Design the spine of a dispensing robot's head. Datum: its front face, mid-width, lower edge, y to the rear.

Behind, it grips a carriage 68 mm wide that has M4 threads in both ends at y 13.75, z 17.7 and 110.3. In front, a rail 15 wide and 185 long stands at x -17.5. Its block is 16 high and must bring the tool slide's back to y -34, clear of a belt lock that reaches y -24.5. The lower belt wheel turns on an 8 mm axle at x 4, z 14. The motor, 57 square, lies behind the front face at x 4, z 221, and moves 6 down and 2 up to set the belt. Its base is locked by M4 screws at x ±38, z 200 and 222, and lifted by two screws that stand on the plate's top at z 229. Stop blocks, sensor, chain bracket and a thin cover also fix here.

A 5 kg tool swung sideways at the bottom of its stroke turns the spine on the carriage with 6.6 N m. 400 a year; width up to 90 mm.

The slide's back at 34 mm less a 16 mm block puts the rail seat 18 mm in front of the plate. That calls for a rib as long as the rail, with a shoulder beside it. Two cheeks behind form the channel for the carriage. Milling all this from solid would turn most of the bar into chips, so the section is extruded in 6063 and sawn off. Only the rail seat and the carriage channel carry stock for milling.

The plate is 8 mm thick and 85 wide. The channel is 68.05 mm, and each cheek is 8.5 thick, with the screw heads sunk 4.2. The 6.6 N m asks about 6.6 / 0.093 = 71 N of the upper and lower side screws.

Above z 185 a window 68 mm wide lets the motor through with room to slide down 6 mm. The two posts left beside it take the lock screws, and the lift screws stand on their ends.

The model, in build123d:

```python
"""Z back plate."""

from collections import namedtuple
from functools import cache
from build123d import *

UP = (0, 0, 1)
DOWN = (0, 0, -1)
RIGHT = (1, 0, 0)
FRONT = (0, -1, 0)
BACK = (0, 1, 0)
SIDES = (-1, 1)
PITCH = {3: 0.5, 4: 0.7, 5: 0.8, 6: 1.0}
CLEARANCE = {3: 3.4, 4: 4.5, 5: 5.5, 6: 6.6}
COUNTERBORE = {3: 6.2, 4: 7.8, 5: 9.5, 6: 11}
DRILL_POINT = 0.3  # of the diameter
LEAD_IN = 0.3
STOCK_PLAY = 0.05
Bore = namedtuple("Bore", "kind d depth blind head sink", defaults=(False, 0, 0))
Opening = namedtuple("Opening", "u v w h r")


def clear(m, depth, sink=0):
    """A clearance hole for a metric screw, counterbored sink deep."""
    return Bore("drill", CLEARANCE[m], depth, False, COUNTERBORE[m] if sink else 0, sink)


def tapped(m, depth, blind=False):
    return Bore("tap", m, depth, blind)


def reamed(d, depth, blind=False):
    return Bore("ream", d, depth, blind)


def pilot(bore):
    """Diameter and depth of the drill that goes before a tap or reamer."""
    if bore.kind == "tap":
        return round(bore.d - PITCH[bore.d], 1), bore.depth + 2 * PITCH[bore.d]
    return round(bore.d - 0.2, 1), bore.depth + 0.5


def disc(u, v, d):
    return Opening(u, v, d, d, d / 2)


def between(u0, u1, v0, v1, r):
    return Opening((u0 + u1) / 2, (v0 + v1) / 2, u1 - u0, v1 - v0, r)


def frame(origin, x_dir, z_dir):
    return Plane(origin, x_dir, z_dir).location


def carried(place, points):
    return [tuple(round(v, 4) for v in (place * Pos(*p)).position) for p in points]


def moved(points, way, by):
    return [tuple(a + by * b for a, b in zip(p, way)) for p in points]


def spots(points, facing, lift=0):
    """Places on a face that looks along facing, lift above it."""
    return [Plane(p, z_dir=facing).location for p in moved(points, facing, lift)]


Z_TRAVEL = 100
OVERTRAVEL = 3  # at least, to the bumpers; guides and belt locks have 10 more behind them
HEAD_X = -15
WEB_T = 8  # every plate that carries a motor
TEETH = 20
BELT_PITCH = 3
LEAD = TEETH * BELT_PITCH
AXLE_SEAT = 8
LONG_BELT, SHORT_BELT = 810, 474
LONG_SPAN, SHORT_SPAN = ((length - LEAD) / 2 for length in (LONG_BELT, SHORT_BELT))
BUMPER_L = 15
SENSOR_SCREWS = [(7.5, s * 4, 0) for s in SIDES]
LEAD_HOLE_D = 10
Guide = namedtuple("Guide", "w h length pitch rows m seat block_w block_l top under block_holes thread")
Z_GUIDE = Guide(15, 10, 185, 40, (0,), 3, 5.5, 32, 58.8, 16, 4, (25, 25), 4)  # MGN15H
SHOULDER_W, SHOULDER_H = 2.5, 2  # the datum edge beside a rail


def rail_holes(guide, every=1):
    count = int(guide.length // guide.pitch) + 1
    return [((k - (count - 1) / 2) * guide.pitch, y, 0) for k in range(0, count, every) for y in guide.rows]


BEAM_Y, BEAM_Z = 158, 400
BRIDGE = Pos(0, BEAM_Y, BEAM_Z)
CARRIAGE_L = 68
CARRIAGE_ARM = (41.3, 46)
CARRIAGE_LUG = (-35, -23.5, 51.3)
LUG_PORTS = [((CARRIAGE_LUG[0] + CARRIAGE_LUG[1]) / 2, s * (CARRIAGE_ARM[0] + CARRIAGE_LUG[2]) / 2) for s in SIDES]
HEAD = Pos(HEAD_X, BEAM_Y + CARRIAGE_LUG[0] - WEB_T, 336)
CARRIAGE = BRIDGE * Pos(HEAD_X, 0, 0)
HOOD_SCREWS = [(8.5, z) for z in (26.5, 207)]
PLATE_W, PLATE_H, PLATE_POSTS, PLATE_SINK = 85, Z_GUIDE.length, 229, 4.2  # the coated hood clears it by 0.44 in all
PLATE_BACK = WEB_T + CARRIAGE_LUG[1] - CARRIAGE_LUG[0]
PLATE_GAP = CARRIAGE_L + STOCK_PLAY
MOTOR_WINDOW = between(-PLATE_GAP / 2, PLATE_GAP / 2, PLATE_H, PLATE_POSTS + 20, 7)
RIB_X, RIB_H = -17.5, 18
Z_RAIL = frame((RIB_X, -RIB_H, PLATE_H / 2), UP, FRONT)
Z_RAIL_SCREWS = carried(Z_RAIL, rail_holes(Z_GUIDE))
Z_DRIVE = frame((4, 0, 221), DOWN, FRONT)
Z_IDLER = Z_DRIVE * Pos(SHORT_SPAN, 0, 0)
Z_SENSOR = frame((-35, 0, 102), UP, FRONT)
Z_LEAD_HOLE = carried(Z_SENSOR, [(72, 0, 0)])
Z_LEAD_WAY = disc(*Z_LEAD_HOLE[0][::2], LEAD_HOLE_D)
SIDE_SCREWS = [p[1:] for p in carried(HEAD.inverse() * CARRIAGE, [(0, y, z) for y, z in LUG_PORTS])]
MOTOR_BASE = between(-42, 42, 193, 249, 2)
EAR_W = 8
POST_X = (MOTOR_BASE.w - EAR_W) / 2
LOCK_SCREWS = [(s * POST_X, 0, z) for s in SIDES for z in (200, 222)]
SLIDE_W = 69
SLIDE_T = 12
SLIDE_BACK = -RIB_H - Z_GUIDE.top
SLIDE_FACE = SLIDE_BACK - SLIDE_T
DOG_D = 6
DOG = (SLIDE_W / 2 - 1.5 * DOG_D, SLIDE_FACE, 142)
STOP_X = 26.5
STOP_BLOCK = Opening(0, 0, 16, 18, 2)
STOP_BLOCK_SCREWS = [(0, s * 5.5, 0) for s in SIDES]
Z_STOPS = [frame((STOP_X, 0, DOG[2] + z + s * (OVERTRAVEL + BUMPER_L + (DOG_D + STOP_BLOCK.w) / 2)), (0, 0, -s), FRONT) for s, z in zip(SIDES, (-Z_TRAVEL, 0))]
Z_STOP_SCREWS = [p for place in Z_STOPS for p in carried(place, STOP_BLOCK_SCREWS)]
BRACKET_SCREWS = [(x, WEB_T, 147) for x in (-4, 24)]
Z_SENSOR_SCREWS = sorted(carried(Z_SENSOR, SENSOR_SCREWS))
PLATE_HOLES = [
    (Z_RAIL_SCREWS, FRONT, tapped(3, 8, True)),
    (Z_SENSOR_SCREWS[:1], FRONT, tapped(3, 6, True)),
    (Z_SENSOR_SCREWS[1:], FRONT, tapped(3, WEB_T)),
    (Z_STOP_SCREWS + moved(BRACKET_SCREWS, FRONT, WEB_T), FRONT, tapped(4, WEB_T)),
    (LOCK_SCREWS, FRONT, tapped(4, 10, True)),
    (carried(Z_IDLER, [(0, 0, 0)]), FRONT, reamed(AXLE_SEAT, WEB_T)),
    *[([(s * PLATE_W / 2, y, z) for y, z in SIDE_SCREWS], (s, 0, 0), clear(4, (PLATE_W - PLATE_GAP) / 2, PLATE_SINK)) for s in SIDES],
    *[([(s * PLATE_W / 2, y, z) for y, z in HOOD_SCREWS], (s, 0, 0), tapped(3, 5.6, True)) for s in SIDES],
]


def prism(sketch, axis, start, end, mode=Mode.ADD):
    """Extrudes a sketch along x (drawn in y, z), along y (in x, z) or along z (in x, y)."""
    plane, way = {"x": (Plane.YZ.offset(start), RIGHT), "y": (Plane.XZ.offset(-start), BACK), "z": (Plane.XY.offset(start), UP)}[axis]
    extrude(plane * sketch, amount=end - start, dir=way, mode=mode)


def outline(*corners):
    with BuildSketch() as sketch:
        Polygon(*corners, align=None)
    return sketch.sketch


def turned(*profile, mode=Mode.ADD):
    """Revolves corners (radius, z) about z."""
    revolve(Plane.XZ * outline(*profile), axis=Axis.Z, mode=mode)


def shapes(*openings):
    """Circles, slots and rounded rectangles."""
    with BuildSketch() as sketch:
        for u, v, w, h, r in openings:
            with Locations((u, v)):
                if w == h == 2 * r:
                    Circle(r)
                elif min(w, h) == 2 * r:
                    SlotOverall(max(w, h), 2 * r, rotation=0 if w > h else 90)
                else:
                    RectangleRounded(w, h, r)
    return sketch.sketch


@cache
def cutter(bore):
    """The room of one hole, from z = 0 down."""
    r, bottom = bore.d / 2, -bore.depth
    if bore.sink:
        mouth = [(bore.head / 2, 0), (bore.head / 2, -bore.sink), (r, -bore.sink)]
    elif bore.head:
        mouth = [(bore.head / 2, 0), (r, r - bore.head / 2)]
    else:
        mouth = [(r + LEAD_IN, 0), (r, -LEAD_IN)] if bore.kind == "ream" else [(r, 0)]
    floor = [(0, bottom)]
    if bore.blind:
        d, depth = pilot(bore)
        floor = [(d / 2, bottom), (d / 2, -depth), (0, -depth - DRILL_POINT * d)]
    with BuildPart() as room:
        turned((0, 0), *mouth, (r, bottom), *floor)
    return room.part


def drill(table):
    """Cuts a hole table: rows of points, the way their face looks, and the bore."""
    for points, facing, bore in table:
        room = cutter(bore)
        with Locations(*spots(points, facing)):
            add(room, mode=Mode.SUBTRACT)


def plate_section():
    half, gap, left, right = PLATE_W / 2, PLATE_GAP / 2, RIB_X - Z_GUIDE.w / 2, RIB_X + Z_GUIDE.w / 2
    return outline((-half, 0), (left - SHOULDER_W, 0), (left - SHOULDER_W, -RIB_H - SHOULDER_H), (left, -RIB_H - SHOULDER_H), (left, -RIB_H), (right, -RIB_H), (right, 0),
                   (half, 0), (half, PLATE_BACK), (gap, PLATE_BACK), (gap, WEB_T), (-gap, WEB_T), (-gap, PLATE_BACK), (-half, PLATE_BACK))


with BuildPart() as plate:
    prism(plate_section(), "z", 0, PLATE_POSTS)
    prism(shapes(MOTOR_WINDOW), "y", -RIB_H - SHOULDER_H, WEB_T, Mode.SUBTRACT)
    prism(shapes(Z_LEAD_WAY), "y", 0, PLATE_BACK, Mode.SUBTRACT)
    drill(PLATE_HOLES)

result = plate.part
```
